A flange joins the end plate of a tilting cradle to the hollow journal it swings on, and carries 20 kN that acts 208 mm out from the plate. With z 0 on the plate's face and the tilt axis as centre, the plate has a recess 270 across and M16 threads at (±190, ±100) and (±260, ±55); the journal, 330 outside and 260 inside, begins at z 52 and has twelve M12 threads on a 295 circle, at 10, 35 and 60 degrees above and below the horizontal on both sides. A motor that reaches 115 from the axis passes through the middle, a fixed support stands at z 65, coolant reaches the joint, and 20 flanges are made a year.

The load bends the joint with 20 x 0.208 = 4.2 kN m. Shared over the eight M16 screws by their height, the outermost take 8 kN each, well under their preload. I use ductile iron, which yields under a knock where grey iron would crack, sand-cast, milled from both sides and ground on its registers.

The disc is 600 across and 60 thick, which leaves 5 to the fixed support. So the M16 heads are sunk 17 into the outer face. The M12 screws for the journal come from the other side, with their heads sunk 15, so flange and journal are joined first and then go on as one. A spigot 8 high centres the flange in the plate, and a recess 8 deep centres the journal. The bore of 250 lets the motor through with 10 to spare. Coolant would creep between bare faces to the motor, so both joints are coated with liquid gasket when they are screwed together. The coat goes all over each face and round every screw hole, since coolant also gets in past the M16 heads. The screws press it out to a film, so the flange still sits square.

The part in CadQuery (millimetres):

```python
"""Tail flange."""

import math
import cadquery as cq

TAIL_FLANGE_D = 600
TAIL_FLANGE_T = 60
FIT = 0.02
JOURNAL_R = 165
JOURNAL_BORE_R = 130
RECESS_R = 135
SPIGOT_H = 8
CLEARANCE = {3: 3.2, 5: 5.5, 6: 6.6, 8: 9, 10: 11, 12: 13.5, 16: 17.5, 20: 22}
COUNTERBORE = {5: 10, 6: 11, 8: 15, 10: 18, 12: 20, 16: 26, 20: 33}


def polar(r, angle):
    return r * math.cos(math.radians(angle)), r * math.sin(math.radians(angle))


def mirrored(points):
    return [(sx * x, sy * y) for x, y in points for sx in ((1, -1) if x else (1,)) for sy in ((1, -1) if y else (1,))]


TAIL_FLANGE_BOLTS = mirrored([(190, 100), (260, 55)])
JOURNAL_BOLTS = mirrored([polar((JOURNAL_R + JOURNAL_BORE_R) / 2, a) for a in (10, 35, 60)])

# The faces to the plate and to the journal are coated with liquid gasket at assembly, to keep coolant from the motor.
TAIL_FLANGE = [
    (RECESS_R - 10, -SPIGOT_H),
    (RECESS_R - FIT - 1, -SPIGOT_H),
    (RECESS_R - FIT, -SPIGOT_H + 1),
    (RECESS_R - FIT, 0),
    (TAIL_FLANGE_D / 2 - 1, 0),
    (TAIL_FLANGE_D / 2, 1),
    (TAIL_FLANGE_D / 2, TAIL_FLANGE_T - 1),
    (TAIL_FLANGE_D / 2 - 1, TAIL_FLANGE_T),
    (JOURNAL_R + 1, TAIL_FLANGE_T),
    (JOURNAL_R, TAIL_FLANGE_T - 1),
    (JOURNAL_R, TAIL_FLANGE_T - SPIGOT_H),
    (RECESS_R - 10 + 2, TAIL_FLANGE_T - SPIGOT_H),
    (RECESS_R - 10, TAIL_FLANGE_T - SPIGOT_H - 2),
]

top = cq.Workplane("XY", origin=(0, 0, TAIL_FLANGE_T))
underside = cq.Workplane("XY").workplane(invert=True)

result = (
    cq.Workplane("XZ")
    .polyline(TAIL_FLANGE)
    .close()
    .revolve(360, (0, 0), (0, 1))
    # tail flange screws
    .copyWorkplane(top)
    .pushPoints(TAIL_FLANGE_BOLTS)
    .cboreHole(CLEARANCE[16], COUNTERBORE[16], 17)
    # journal screws
    .copyWorkplane(underside)
    .pushPoints(JOURNAL_BOLTS)
    .cboreHole(CLEARANCE[12], COUNTERBORE[12], 15)
)
```
